- Turns the spline nut of a robot's lifting shaft, and with it the gripped load. No reducer follows, so play or slip here is an error at the tool.
- Torque: 28 N m rated, 50 N m peak, reversing.
- Belt: S8M, 20 mm wide, 912 mm long, at 328 mm centres; the driving pulley has 32 teeth and the ratio is 1:1. Each span is set to 650 N.
- Nut's end, the datum: Ø46 outside, six M4 threads on Ø36, and midway between two pairs of them, opposite each other on Ø36, two hardened radial slots 5.02 mm wide and 9 mm deep.
- A Ø25 shaft slides through the middle.
- Room, fasteners and belt included: radius 45 mm, from 4 mm below the nut's end to 25 mm above it.
- Dry, enclosed. 300 a year.

Belt and ratio settle the rim: 32 teeth, Ø80.1 over the tips, 22 mm wide for a 20 mm belt. The grooves are just as wide as the belt's teeth, so they leave no play. Toothed 6061 bar already has that section; the pulley is turned from it, then drilled and reamed on the mill from its pilot.

- **Centring:** a recess of 46.03 mm, 3 mm deep, fits over the nut's end.
- **Drive:** six M4 screws hold the pulley, but beside a greased spline I won't trust friction with a reversing peak. Two 5 mm hardened dowels, pressed 12 mm deep, stand in the nut's slots. If they carried all of it, each would take 50 / 0.018 / 2 = 1.39 kN, or 71 MPa in shear.
- **Bore:** 28 mm clears the shaft and leaves 1.5 mm beside the dowel holes.
- **Belt fitting:** a 1 mm lead-in on the upper edge and no flanges, so the belt can be laid on from above.

The model, in CadQuery:

```python
"""Pulley of the spline nut. Z points up from its underside; the nut's end is at z = 3, the floor of the recess."""

import math
import cadquery as cq

AXIS = [(0, 0)]
LEAD_IN = 0.5
CLEAR = {3: 3.4, 4: 4.5, 5: 5.5, 6: 6.6, 8: 9}


def polar(radius, angle, about=(0, 0)):
    return about[0] + radius * math.cos(math.radians(angle)), about[1] + radius * math.sin(math.radians(angle))


def ring(circle, count, start=0, about=(0, 0)):
    return [polar(circle / 2, start + 360 * k / count, about) for k in range(count)]


BELT_FORM = dict(line=0.69, depth=2.83, width=5.2, tip=0.75)
BELT_PITCH = 8
TEETH = 32
BELT_WIDTH = 20
PULLEY_WIDTH = BELT_WIDTH + 2
PULLEY_PILOT = 3
PULLEY_LEAD_IN = 1
SPLINE_CIRCLE = 36
PULLEY_DOWEL_SEAT = 12
SPLINE_NUT = dict(rotor=46, ends=ring(SPLINE_CIRCLE, 6), dowels=ring(SPLINE_CIRCLE, 2, 90))
NUT_PULLEY_BORE = 28
DOWEL_PRESS = 4.98


def profile(points):
    """A polygon in (radius, height), turned about Z."""
    return cq.Workplane("XZ").polyline(points).close().revolve(360, (0, 0, 0), (0, 1, 0))


def tip_d(teeth, pitch):
    return teeth * pitch / math.pi - 2 * BELT_FORM["line"]


def groove(height):
    """With the pulley's tip at x = 0. Each flank of S8M is an arc about the other's point on the pitch line."""
    line, depth, width = BELT_FORM["line"], BELT_FORM["depth"], BELT_FORM["width"]
    centre = (line, -width / 2)
    sweep = math.degrees(math.asin((depth + line) / width))
    middle = polar(width, 90 + sweep / 2, centre)
    root = polar(width, 90 + sweep, centre)
    return (
        cq.Workplane("XY")
        .moveTo(line, -width / 2)
        .lineTo(line, width / 2)
        .threePointArc(middle, root)
        .lineTo(root[0], -root[1])
        .threePointArc((middle[0], -middle[1]), (line, -width / 2))
        .close()
        .extrude(height)
    )


def toothed(teeth, pitch, height):
    """The toothed body of a pulley, with rounded tips."""
    tip = tip_d(teeth, pitch) / 2
    gap = groove(height).val()
    gaps = cq.Workplane("XY").polarArray(tip, 0, 360, teeth).eachpoint(lambda place: gap.moved(place))
    return (
        cq.Workplane("XY")
        .circle(tip)
        .extrude(height)
        .cut(gaps)
        .edges("|Z")
        .filter(lambda e: math.hypot(e.Center().x, e.Center().y) > tip - 0.01)
        .fillet(BELT_FORM["tip"])
    )


def seat(d, depth):
    """A bore with a lead-in at its mouth."""
    return profile([(0, 0), (d / 2 + LEAD_IN, 0), (d / 2, LEAD_IN), (d / 2, depth), (0, depth)])


width = PULLEY_WIDTH
tip = tip_d(TEETH, BELT_PITCH) / 2

p = toothed(TEETH, BELT_PITCH, width)
# Lead-in for the belt
p = p.cut(profile([(tip - PULLEY_LEAD_IN, width), (tip + 1, width - PULLEY_LEAD_IN - 1), (tip + 1, width)]))
p = p.cut(seat(SPLINE_NUT["rotor"] + 0.03, PULLEY_PILOT))
p = p.cut(cq.Workplane("XY").pushPoints(AXIS).circle(NUT_PULLEY_BORE / 2).extrude(width))
p = p.cut(cq.Workplane("XY").pushPoints(SPLINE_NUT["ends"]).circle(CLEAR[4] / 2).extrude(width))
for x, y in SPLINE_NUT["dowels"]:
    p = p.cut(seat(DOWEL_PRESS, PULLEY_DOWEL_SEAT).translate((x, y, PULLEY_PILOT)))

result = p
```
